- Fixed ring that joins a condenser to a turning hub and holds the hub's upper bearing.
- Datum: underside of the head's lid, on the axis; z toward the condenser.
- Lid: recess Ø81 to z = 4, bore Ø63 to z = 8; four countersunk M3 x 8 screws from above on a 73 mm circle.
- Bearing Ø52, z = 0 to 7, 90 N radial; only its outer ring (Ø47.8 inside) may be touched.
- Hub end: Ø40 up to z = 8; plastic liner Ø29.1 up to z = 11.9. Both turn.
- Vacuum seal: disc Ø51.8, z = 23.5 to 29, with a bead on top up to z = 29.4 and a lip of at most Ø33 below, down to z = 16.5.
- Condenser neck: Ø51.5, resting on the seal's bead at z = 29.4, to be centred.
- Nut: thread 58 x 1.5, tight from z = 19 to 27.7, then narrowing to Ø56.4.
- Condensed solvent that passes the seal must not reach the bearing. The axis slopes down toward it.
- 4,000 a year.

Bearing, seal and condenser must share one axis, so all their seats are turned in one piece. Stainless 303 machines well and stands the solvents that may drip on it.

A collar of 80 mm, 4 mm thick, fills the lid's recess and takes the M3 screws in threads. The 62.96 mm barrel centres the ring in the lid.

Inside, the bearing has a 52 mm seat, 7 mm deep. Behind it the bore is 48.4 mm, clear of the inner ring. The seal rests on a step at z = 23.5 in a 52 mm bore. That bore runs on 3 mm past the seal's disc, 2.6 mm past its bead, and centres the condenser's neck with 0.25 mm a side.

Between seal and bearing stands a dam, 1.2 mm thick with a 34 mm hole, clear of the liner. Drips gather above it and leave by a 2.5 mm hole on the low side, which opens above the lid.

The thread runs from z = 17 to 27, so the nut has five turns. Past it the rim is 55.8 mm and clears the nut's lip.

The part in FreeCAD (millimetres):

```python
"""Flange. Its z = 0 lies 20 mm above the brief's datum: the lid's underside is at z = -20."""

import math

import FreeCAD as App
import Part
from FreeCAD import Vector

UP = Vector(0, 0, 1)
LEFT = Vector(-1, 0, 0)
HEAD_SEAM = -20
BEARING_D = 52
BEARING_B = 7
BARREL_D, COLLAR_D, COLLAR_FACE, FLANGE_END, FLANGE_THREAD = 63, 80, -16, 12, (58, 1.5)
FLANGE_SCREWS = [(36.5 * math.cos(math.radians(a)), 36.5 * math.sin(math.radians(a))) for a in range(0, 360, 90)]
SEAL_SEAT = 3.5
FLANGE_OUT = [(COLLAR_D / 2, HEAD_SEAM), (COLLAR_D / 2, COLLAR_FACE), (BARREL_D / 2 - 0.02, COLLAR_FACE), (BARREL_D / 2 - 0.02, -6), (27.8, -6), (27.8, -3),
              (FLANGE_THREAD[0] / 2, -3), (FLANGE_THREAD[0] / 2, 7), (27.9, 8), (27.9, FLANGE_END)]
FLANGE_IN = [(BEARING_D / 2, HEAD_SEAM), (BEARING_D / 2, HEAD_SEAM + BEARING_B), (24.2, HEAD_SEAM + BEARING_B), (24.2, -11), (17, -11), (17, -9.8), (21, -9.8),
             (21, SEAL_SEAT), (26, SEAL_SEAT), (26, FLANGE_END - 1), (26.5, FLANGE_END)]  # a dam keeps drips from the bearing


def turned(section):
    points = [Vector(r, 0, z) for r, z in section]
    face = Part.Face(Part.makePolygon(points + points[:1]))
    return face.revolve(Vector(0, 0, 0), UP, 360)


def hole(at, along, d, depth):
    return Part.makeCylinder(d / 2, depth, at, along)


# The M3 screw holes go right through the collar
FLANGE_HOLES = [*[hole(Vector(x, y, HEAD_SEAM), UP, 3, 5.5) for x, y in FLANGE_SCREWS],
                hole(Vector(BARREL_D / 2, 0, -8.3), LEFT, 2.5, 11.5)]  # the last drains the dam

flange = turned(FLANGE_OUT + FLANGE_IN[::-1]).cut(FLANGE_HOLES)

result = flange
Part.show(result)
```
